- Tells a controller when an indexer's camshaft is in its dwell, by passing an inductive switch.
- Shaft: 20 mm, plain, 42.5 rpm. Two such parts sit on it, 34 mm apart between centres, each with its own switch.
- Switch: M12, range 4 mm, its face 34 mm from the shaft's axis.
- The switch must be on for 35 to 50° of shaft turn. Over at least half the turn, metal stays 12 mm or more from its face.
- Each part is set by hand to its own angle, 10° to one side of the dwell's middle, and must then stay there.
- Dry, inside a fenced cell. No load but its own inertia.
- Quantity: 80 a year.

An inductive switch needs steel in front of it, and nothing else is asked of the material, so this is C45 flat bar, milled to outline and zinc-plated.

The round part is 42 across. Its edge stays 34 - 21 = 13 mm from the switch, beyond the 12 asked for. One lobe rises to a flat 31.6 mm from the axis, which leaves 2.4 mm of air within the 4 mm range. The lobe stays inside that range for about 22° each way, or 44° in all. Its corners are rounded to 3 mm and still clear the switch by 1.4.

A thickness of 14 mm covers the M12 face and leaves 20 mm between neighbours. The bore is reamed to 20 so that the lobe runs true. An M5 set screw enters opposite the lobe, where it can be reached while the lobe faces the switch, and it lets the angle be set freely.

The part in build123d (millimetres):

```python
"""Trip cam."""

from collections import namedtuple
from math import cos, radians, sin, tan
from build123d import *

LEAD_IN = 0.5
DOWN = (0, 0, -1)
FORE = (1, 0, 0)
PITCH = {3: 0.5, 4: 0.7, 5: 0.8, 6: 1, 8: 1.25, 10: 1.5, 12: 1.75, 20: 2.5, 24: 3}  # ISO 261
CORE = {3: 2.5, 4: 3.3, 5: 4.2, 6: 5, 8: 6.8, 10: 8.5, 12: 10.2, 20: 17.5, 24: 21}


def polar(r, angle, z=0):
    return (r * cos(radians(angle)), r * sin(radians(angle)), z)


TRIP_SHAFT = 20
TRIP_D = 42
TRIP_T = 14
TRIP_LOBE = 32
Bore = namedtuple("Bore", "kind d at along depth pitch")


def holes(kind, d, points, along, depth=0, pitch=None):
    """Rows of a hole table. Kinds: clear, blind, seat (flat bottom), sink, point (of a drill), tap, tap through, ream, ream through, bore."""
    return [Bore(kind, d, tuple(at), tuple(along), depth, pitch or PITCH.get(d)) for at in points]


def core_of(hole):
    """The drill that goes before the tap: its diameter and depth."""
    return (CORE[hole.d] if hole.pitch == PITCH.get(hole.d) else hole.d - hole.pitch), hole.depth + 2 * hole.pitch


def seated(at, along):
    """The place of a screw or hole that enters at a point and runs along a direction."""
    return Plane(origin=at, z_dir=-Vector(along)).location


def drill(table):
    hang = dict(align=(Align.CENTER, Align.CENTER, Align.MAX), mode=Mode.SUBTRACT)
    patterns = {}
    for hole in table:
        patterns.setdefault(hole._replace(at=None, along=None), []).append(seated(hole.at, hole.along))
    for hole, places in patterns.items():
        with Locations(*places):
            if hole.kind in ("sink", "point"):
                Cone(0, hole.d / 2, hole.d / 2 / tan(radians(45 if hole.kind == "sink" else 59)), **hang)
                continue
            Cylinder(hole.d / 2, hole.depth, **hang)
            if hole.kind == "tap":
                Cylinder(core_of(hole)[0] / 2, core_of(hole)[1], **hang)
            if hole.kind in ("ream", "ream through", "bore"):
                Cone(hole.d / 2 - LEAD_IN, hole.d / 2 + LEAD_IN, 2 * LEAD_IN, **hang)


def outline(points, mode=Mode.ADD):
    """A polygon whose corners (x, y, radius) are rounded."""
    with BuildSketch(mode=Mode.PRIVATE) as shape:
        Polygon(*[p[:2] for p in points], align=None)
        for x, y, radius in (p for p in points if len(p) == 3):
            fillet(shape.vertices().sort_by_distance((x, y, 0))[0], radius)
    add(shape.sketch_local, mode=mode)


TRIP_HOLES = holes("ream through", TRIP_SHAFT, [(0, 0, TRIP_T)], DOWN, TRIP_T) + holes("tap through", 5, [(-TRIP_D / 2, 0, TRIP_T / 2)], FORE, 12)

with BuildPart() as cam:
    with BuildSketch():
        Circle(TRIP_D / 2)
        outline([polar(TRIP_D / 2, -65)[:2], (*polar(TRIP_LOBE + 1, -17)[:2], 3), (*polar(TRIP_LOBE + 1, 17)[:2], 3), polar(TRIP_D / 2, 65)[:2]])
    extrude(amount=TRIP_T)
    drill(TRIP_HOLES)

result = cam.part
```
